In a blackout, staff turn a switch by hand with a loose crank. You design the socket that joins the crank's arm to the switch's hand shaft, 600 a year.

Datum: the face on which the socket stops, square to the shaft. The shaft stands 26.8 mm out of it as an 11.95 mm square, with a round groove 10 mm in diameter and 2.5 mm wide, centred at 16 mm. On its way in, the socket passes 32 mm holes in two plates, which lie between 23 and 33 mm from the datum. The arm, 32 mm wide, has to swing over fittings that reach 66 mm.

Torque is up to 12 N m. The socket must stay on the shaft when let go; a ball plunger M4 × 9, its ball 0.8 mm out, is available. When not in use, the crank hangs on an M6 stud that runs right through socket and arm.

A round bar suits a socket that turns inside round holes, so I turn it from S355, which also welds well to the arm. At 30 mm diameter it has 1 mm of play all round in the 32 mm holes, and its nose tapers to 26 mm so that it finds them.

The length of 70 mm carries the arm 4 mm over the highest fitting.

The square is broached to 12.1 mm, but only over the first 32 mm, which is more than the shaft needs. Behind it the socket is bored to 17.5 mm, wider than the square's 17.1 mm diagonal, so the broach runs out into free space. The storage stud passes through the same bore.

The plunger sits in a tapped M4 hole 16 mm from the nose, opposite the groove. The wall there is 8.95 mm, so the 9 mm plunger ends flush.

The model, in build123d:

```python
"""Lever socket. Welded to the crank's arm; its nose, on z = 0, passes through the holes in both plates and stops on the datum face."""

from build123d import *

SOCKET_D, SOCKET_L, SOCKET_NOSE, SOCKET_BALL_Z = 30, 70, (26, 5), 16  # the arm swings clear of the fittings
SOCKET_BORE, SOCKET_SQUARE_L = 17.5, 32  # bored out behind its square
PLUNGER_D = 4
SQUARE = 12
SLIP_FIT = 0.1
DRILL_POINT = 0.3  # of its diameter, at 118 degrees
ON = (Align.CENTER, Align.CENTER, Align.MIN)
UNDER = (Align.CENTER, Align.CENTER, Align.MAX)
CUT = Mode.SUBTRACT


def holes(d, places, plane=Plane.XY, reach=200):
    """Through holes in the open part, square to a plane."""
    with Locations(*[plane.location * Pos(x, y) for x, y in places]):
        Cylinder(d / 2, 2 * reach, mode=CUT)


(nose, cone), square = SOCKET_NOSE, SQUARE + SLIP_FIT
with BuildPart() as socket:
    with Locations((0, 0, cone)):
        Cone(nose / 2, SOCKET_D / 2, cone, align=UNDER)
        Cylinder(SOCKET_D / 2, SOCKET_L - cone, align=ON)
    Box(square, square, SOCKET_L, align=ON, mode=CUT)
    with Locations((0, 0, SOCKET_SQUARE_L)):
        Cylinder(SOCKET_BORE / 2, SOCKET_L, align=ON, mode=CUT)
        Cone(0, SOCKET_BORE / 2, DRILL_POINT * SOCKET_BORE, align=UNDER, mode=CUT)
    holes(PLUNGER_D, [(0, SOCKET_BALL_Z)], Plane.YZ.offset(SOCKET_D / 2), SOCKET_D / 2)  # tapped M4

result = socket.part
```
